The last gear of a small servo turns the horn and the position sensor. Heights in mm from the housing's base; angles from neutral.

- Driven by a 10-tooth pinion: module 0.2, 25°, shift +0.35, addendum 0.9 module, 4.2 away, teeth from 12.0 to 14.85. Backlash 0.02.
- Gear below ends at 12.27.
- Sensor shaft 0.8, with a 0.2 deep flat at 0° from 12.3 to its end at 15.4. It must follow without play and take no axial push.
- Cover: 3.0 bore from 15.2 to 16.2, its mouth 0.2 wider a side and narrowing to size over 0.3. Stop faces at ±108°, radius 2.05 to 2.85, from 14.9 up to a track roof at 15.65; the track's inner wall is at radius 1.85.
- Travel 90° each way; 21 mN m at stall, also on the stops.
- Horn: 20-tooth socket, 2.87 over tips and 2.52 over roots, from 16.4 to 18.9. Its 1.4 tapping screw reaches down to 16.1.
- Damp air; 200,000 a year.

One acetal moulding joins wheel, journal, stop and spline, so torque crosses no joint on its way to the horn. Acetal keeps its strength in damp air. The centre distance gives 32 teeth, and a face 2.4 mm wide carries the load.

A 2.96 mm journal runs in the cover. The 3.8 mm shoulder below it lies 0.08 mm under the cover and takes a pull on the horn.

The stops stand at 108° and travel is 90°, so the lug is 36° wide. It bears 21 / 2.35 = 8.9 N at stall, and its foot is tied to the shoulder.

The sensor's shaft enters a D-shaped hole. Ribs press it onto its flat, which removes play, and a wide D-shaped mouth turns the flat into line. The hole opens into the wider screw pilot, so no floor can push on the shaft.

The spline is 2.9 mm across, 0.03 mm over the socket, for a hand push without play. The pilot is 1.1 mm.

CAD program (CadQuery, mm):

```python
"""Output gear. Its underside is at z = 0 here, 12.3 above the housing's base."""

from math import acos, cos, degrees, radians, sin, sqrt, tan
import cadquery as cq

WALL = 0.6
ROOT_R = 0.15
LEAD_IN, FLARE = 0.3, 0.2  # length of a lead-in, and how far it widens a small bore a side
Z_TURRET = 15.8
LAST_STAGE = dict(wheel=32, module=0.2, pressure_angle=25, shift=0.35, addenda=(0.9, 1.1), backlash=0.02)  # the closest mesh, since its backlash reaches the horn undivided
PILOT_SPARE = 0.6
TIP_CLEARANCE = 0.2
FAST_WHEEL_T, TOP_WHEEL_T, OUTPUT_WHEEL_T = 0.6, 1, 2.4  # at stall, with all the load on one tooth's tip, acetal roots bear 42 MPa
WHEEL_GAP = 0.3  # twice the end play of a stack
TOP_FLOAT = 0.08
Z_BOTTOM_GEAR = 9.2
Z_CENTRE_GEAR = Z_BOTTOM_GEAR + FAST_WHEEL_T + WHEEL_GAP
Z_TOP_GEAR = Z_CENTRE_GEAR + FAST_WHEEL_T + WHEEL_GAP
Z_OUTPUT_GEAR = Z_TOP_GEAR + TOP_WHEEL_T + WHEEL_GAP
AXLE_D = 0.8
GATES, GATE_R, DIMPLE_D, DIMPLE_DEPTH = 3, 1.8, 1.1, 0.2
D_MOUTH_ANGLE = 25
SHOULDER_D, Z_SHOULDER = 3.8, Z_TURRET - WALL - TOP_FLOAT
JOURNAL_D = 2.96
Z_JOURNAL = 16.3
LUG_INNER_R, LUG_OUTER_R, LUG_ANGLE, Z_LUG = 2.05, 2.65, 36, 15.45
SPLINE_TEETH, SPLINE_D, SPLINE_ROOT_D = 20, 2.9, 2.55
SEAT_PLAY, RIB_CRUSH = 0.01, 0.05  # a side
AXLE_RIB_R = 0.15
AXLE_RIBS = (45, 135, 225, 315)
Z_HORN = 16.4
HUB_H = 3.2
HUB_ROOF = 0.7
HORN_SCREW_L = 3.5
HORN_PILOT_D = 1.1
HORN_CLEARANCE_D = 1.5
POT_FLAT = 0.2
Z_HORN_PILOT = Z_HORN + HUB_H - HORN_SCREW_L - PILOT_SPARE


def level(z):
    return cq.Workplane("XY", origin=(0, 0, z))


def polar(r, angle):
    return r * cos(radians(angle)), r * sin(radians(angle))


def rim(part, z, radius):
    """The round edges of that radius at that height."""
    return part.edges("%CIRCLE").filter(lambda e: abs(e.Center().z - z) < 1e-3 and abs(e.radius() - radius) < 0.02).vals()


def tooth_circles(stage):
    """Radii of the wheel's pitch, tip and root circles. Wheels are shifted in."""
    mates_addendum, addendum = stage["addenda"]
    shift = -stage["shift"]
    return [stage["module"] * (stage["wheel"] / 2 + rise) for rise in (0, shift + addendum, shift - mates_addendum - TIP_CLEARANCE)]


def gear_outline(stage, z):
    """Involute teeth with round roots, the first on +X."""
    teeth, shift = stage["wheel"], -stage["shift"]
    module, alpha = stage["module"], radians(stage["pressure_angle"])
    pitch_r, tip_r, root_r = tooth_circles(stage)
    base_r = pitch_r * cos(alpha)
    start_r = max(base_r, root_r + TIP_CLEARANCE * module)
    half_at_pitch = 90 / teeth + degrees((2 * shift * tan(alpha) - stage["backlash"] / module / 2) / teeth)

    def half(r):
        pressure = acos(min(base_r / r, 1))
        return half_at_pitch + degrees(tan(alpha) - alpha - tan(pressure) + pressure)

    middle_r = (start_r + tip_r) / 2
    step = 360 / teeth
    outline = level(z).moveTo(*polar(start_r, -half(start_r)))
    for k in range(teeth):
        middle = k * step
        outline = (
            outline.threePointArc(polar(middle_r, middle - half(middle_r)), polar(tip_r, middle - half(tip_r)))
            .lineTo(*polar(tip_r, middle + half(tip_r)))
            .threePointArc(polar(middle_r, middle + half(middle_r)), polar(start_r, middle + half(start_r)))
            .threePointArc(polar(root_r, middle + step / 2), polar(start_r, middle + step - half(start_r)))
        )
    return outline.close()


def serration(z, teeth, tip_d, root_d):
    """Straight teeth, for the horn's spline."""
    corners = [(root_d, -0.38), (tip_d, -0.12), (tip_d, 0.12), (root_d, 0.38)]
    return level(z).polyline([polar(d / 2, (k + part) * 360 / teeth) for k in range(teeth) for d, part in corners]).close()


def ribbed_seat(d, rib_r, angles):
    """A seat for a round part of that diameter; the ribs take up the moulding's scatter."""
    return (
        cq.Sketch()
        .circle(d / 2 + SEAT_PLAY)
        .push([polar(d / 2 - RIB_CRUSH + rib_r, angle) for angle in angles])
        .circle(rib_r, mode="s")
        .reset()
    )


def sector(z, inner_r, outer_r, start, end):
    """A piece of a ring about the upright axis."""
    middle = (start + end) / 2
    return (
        level(z)
        .moveTo(*polar(inner_r, start))
        .lineTo(*polar(outer_r, start))
        .threePointArc(polar(outer_r, middle), polar(outer_r, end))
        .lineTo(*polar(inner_r, end))
        .threePointArc(polar(inner_r, middle), polar(inner_r, start))
        .close()
    )


def gate_dimples():
    """Under a wheel, so that the stubs of its gates stay clear of the wheel below."""
    dimple = cq.Solid.makeCone(DIMPLE_D / 2, DIMPLE_D / 2 - DIMPLE_DEPTH, DIMPLE_DEPTH)
    return level(0).polarArray(GATE_R, 0, 360, GATES).eachpoint(lambda place: dimple.moved(place))


shoulder, journal, top, pilot = (z - Z_OUTPUT_GEAR for z in (Z_SHOULDER, Z_JOURNAL, Z_HORN + HUB_H - HUB_ROOF, Z_HORN_PILOT))
gear = (
    gear_outline(LAST_STAGE, 0)
    .extrude(OUTPUT_WHEEL_T)
    .union(level(0).circle(SHOULDER_D / 2).extrude(shoulder))
    .union(level(0).circle(JOURNAL_D / 2).extrude(journal))
)
gear = gear.newObject(rim(gear, OUTPUT_WHEEL_T, SHOULDER_D / 2) + rim(gear, shoulder, JOURNAL_D / 2)).fillet(ROOT_R)
gear = gear.union(serration(journal, SPLINE_TEETH, SPLINE_D, SPLINE_ROOT_D).extrude(top - journal))
gear = gear.cut(gate_dimples())

# Lead-in for cover and horn
gear = gear.cut(
    cq.Workplane("XZ")
    .polyline([(SPLINE_D / 2 - LEAD_IN, top), (SPLINE_D / 2 + LEAD_IN, top - 2 * LEAD_IN), (SPLINE_D / 2 + LEAD_IN, top)])
    .close()
    .revolve(360, (0, 0, 0), (0, 1, 0))
)

# Stop lug: its foot is tied to the shoulder, and its tip runs in the cover's track
for inner_r, z_top in ((SHOULDER_D / 2 - ROOT_R, Z_SHOULDER), (LUG_INNER_R, Z_LUG)):
    lug = sector(OUTPUT_WHEEL_T, inner_r, LUG_OUTER_R, -LUG_ANGLE / 2, LUG_ANGLE / 2)
    gear = gear.union(lug.extrude(z_top - Z_OUTPUT_GEAR - OUTPUT_WHEEL_T))

# D-hole: its mouth turns the sensor shaft's flat into place, its ribs press the shaft on the flat, and it has no floor to bear on the shaft's end
seat = ribbed_seat(AXLE_D, AXLE_RIB_R, AXLE_RIBS).push([(AXLE_D - POT_FLAT, 0)]).rect(AXLE_D, AXLE_D, mode="s").reset()
gear = gear.cut(level(0).placeSketch(seat).extrude(pilot))
mouth_r = AXLE_D / 2 + FLARE
flat_x = mouth_r - POT_FLAT
flat_y = sqrt(mouth_r**2 - flat_x**2)
gear = gear.cut(
    level(0)
    .moveTo(flat_x, flat_y)
    .threePointArc((-mouth_r, 0), (flat_x, -flat_y))
    .close()
    .extrude(2 * LEAD_IN, taper=D_MOUTH_ANGLE)
)

# The horn screw's pilot
gear = gear.cut(
    cq.Workplane("XZ")
    .polyline([(0, pilot), (HORN_PILOT_D / 2, pilot), (HORN_PILOT_D / 2, top - LEAD_IN), (HORN_CLEARANCE_D / 2, top), (0, top)])
    .close()
    .revolve(360, (0, 0, 0), (0, 1, 0))
)

result = gear
```
